A leg suit passes its load to the shoe through a ball joint beside the heel. This part carries the ball. Distances run from the ball's middle toward the shoe.

- Ball: bore 8 mm, 11 mm wide, with end faces 11.6 mm across. An M5 screw and washer hold it from outside.
- Shoe: an aluminium lug with its face at 23 mm and an M10 x 1 thread behind it. The sole leaves a slot 14.4 mm wide round the part.
- The housing round the ball, 27 mm across, tilts 18 degrees every way and must not touch.
- Load: 375 N upright on the ball at each step.
- Mud, water and road salt.
- It must come off with a common spanner.
- Two per suit, twenty a year.

Mud and salt call for stainless. 303 turns and threads well, and the load allows it, but salt can pit it, so it needs rinsing.

The journal is 7.98 mm and ends 0.2 mm inside the ball's face, so the washer clamps the ball and not the stud. An 11 mm shoulder backs the ball. It stays that slim to 8 mm, clear of the tilting housing, then widens to 14 mm, which just passes the sole's slot.

That 14 mm body seats on the lug and steadies the stud there. Should the seat ever loosen, the 8.6 mm relief before the thread takes it all: 375 N x 24.5 mm over 62 mm³ is 147 MPa, which the steel still stands.

The M10 x 1 thread reaches 12 mm into the lug. Two milled flats, 12 mm apart, take a spanner, and the tip is tapped M5, 7.8 mm deep. The stud is passivated.

The part in CadQuery (millimetres):

```python
"""Ankle stud. z = 0 is the middle of the ball, and the shoe lies toward -z."""

import cadquery as cq

PITCH = {2: 0.4, 2.5: 0.45, 3: 0.5, 4: 0.7, 5: 0.8, 6: 1, 8: 1.25}
LEAD_IN = 0.4
BALL_BORE = 8
BALL_W = 11
ANKLE_OUT = 56
CUP_FLAT = 33


def drill(d, top, depth):
    return cq.Workplane("XY", origin=(0, 0, top)).circle(d / 2).extrude(-depth)


def tap(d, top, depth):
    """A blind tapped hole, with the tap drill three pitches deeper."""
    return drill(d, top, depth).union(drill(round(d - PITCH[d], 1), top, depth + 3 * PITCH[d]))


STUD_SEAT, STUD_THREAD, STUD_FLATS = CUP_FLAT - ANKLE_OUT, 12, -17

r, w, foot = BALL_BORE / 2 - 0.01, BALL_W / 2, STUD_SEAT - STUD_THREAD

profile = [
    (0, foot), (4.3, foot), (5, foot + 0.7), (5, STUD_SEAT - 1.5), (4.3, STUD_SEAT - 1.5), (4.3, STUD_SEAT),
    (7, STUD_SEAT), (7, -11), (5.5, -8), (5.5, -w),
    (r, -w), (r, w - 0.6), (r - LEAD_IN, w - 0.2), (0, w - 0.2),
]
flats = (
    cq.Workplane("XY", origin=(0, 0, STUD_FLATS))
    .pushPoints([(7.5, 0), (-7.5, 0)])
    .rect(3, 18)
    .extrude(-w - STUD_FLATS)
)

result = (
    cq.Workplane("XZ")
    .polyline(profile)
    .close()
    .revolve(360, (0, 0, 0), (0, 1, 0))
    .cut(flats)
    .cut(tap(5, w, 8))
)
```
